Cover for the spooling electronics on the side of a robot's fibre reel.

- It closes on a flat back plate of 205 × 362 mm, with a 3 mm rubber ring between, to be pressed to 2.4 mm.
- Six spacers with M5 threads stand on the plate, 55 mm high. From the plate's middle (x forward, height up) they are at (-47, 154), (26, 154), (72, 75), (-44, 14), (-42, -158) and (76, -158).
- Inside are a controller of 110 × 70 × 24 mm and its cable loops.
- The rubber ring covers a band from 6 mm outside to 8 mm inside an outline of 195 × 352 mm with 26 mm corners.
- Falling stones, water jets; people grab it.
- Quantity: 10 a year.

The spacers decide the depth. The cover's inner floor rests on them 55 mm above the plate, and with a floor of 5 mm its outside lies at 60. Sides 57.6 mm deep then end 2.4 mm from the plate, which is the gap the rubber needs. Tightening the screws can't crush the ring.

At ten a year a mould or a casting doesn't pay. The cover is milled from a block of 6061-T6, so it has no seams to leak and its rim is flat.

The outline is 195 × 352 mm with corners of 26 mm, so the 5 mm rim falls within the rubber's band. The pocket's corners of 21 mm suit a large cutter.

The outer edge is rounded to 10 mm for hands and stones. There the wall thins to 2.9 mm at the inner corner. Six 5.5 mm holes take the M5 screws. They open inside the rubber ring, and a water jet would get in under bare heads, so a bonded sealing washer for M5 goes under each head. It is 1 mm thick: through the 5 mm floor, an M5 × 12 screw still has 6 mm of thread in its spacer.

CAD program (OpenSCAD, mm):

```openscad
/*
Housing cover.

x (forward) and z (up) start at the reel's axis, so the back plate's middle is at x 16, z -10.
The plate's face is at y -127.85, and the cover opens toward it, to +y.
*/

$fn = 96;
eps = 0.01;

plate_6 = 6.35;
clearance_5 = 5.5;

reel_mid_y = 31;
tie_length = 152.5;
reel_near_y = reel_mid_y - tie_length;
cover_size = [195, 352];
cover_centre = [16, -10];
cover_r = 26;
cover_wall = 5;
cover_deep = 57.6;
cover_fillet = 10;
gasket_thick = 3;
gasket_squeeze = 0.2;
cover_face = reel_near_y - plate_6 - gasket_thick * (1 - gasket_squeeze) - cover_deep;
cover_screws = [[-31, 144], [42, 144], [88, 65], [-28, 4], [-26, -168], [92, -168]];  // x, z


// Places a sketch of x and z at y; its normal points to -y.
module side_plane(y) {
    translate([0, y, 0]) rotate([90, 0, 0]) children();
}

module cover_outline(margin) {
    translate(cover_centre)
        offset(r = cover_r + margin)
            square(cover_size - 2 * [cover_r, cover_r], center = true);
}

// One upright corner of the cover, with its outer edge rounded.
module cover_corner() {
    rotate_extrude()
        polygon(concat(
            [[0, -cover_deep], [cover_r, -cover_deep]],
            [for (i = [0 : 24]) let (a = i * 90 / 24)
                [cover_r - cover_fillet + cover_fillet * cos(a), -cover_fillet + cover_fillet * sin(a)]],
            [[0, 0]]
        ));
}

module cover_body() {
    hull()
        for (u = [-1, 1], v = [-1, 1])
            translate([
                cover_centre[0] + u * (cover_size[0] / 2 - cover_r),
                cover_centre[1] + v * (cover_size[1] / 2 - cover_r),
                0
            ])
                cover_corner();
}

module holes(points, d, depth) {
    for (p = points)
        translate([p[0], p[1], -depth - eps])
            cylinder(d = d, h = depth + 2 * eps);
}

module cover() {
    side_plane(cover_face)
        difference() {
            cover_body();
            translate([0, 0, -cover_deep - eps])
                linear_extrude(cover_deep - cover_wall + eps)
                    cover_outline(-cover_wall);
            holes(cover_screws, clearance_5, cover_wall);  // inside the rubber ring: a bonded sealing washer goes under each head
        }
}

cover();
```
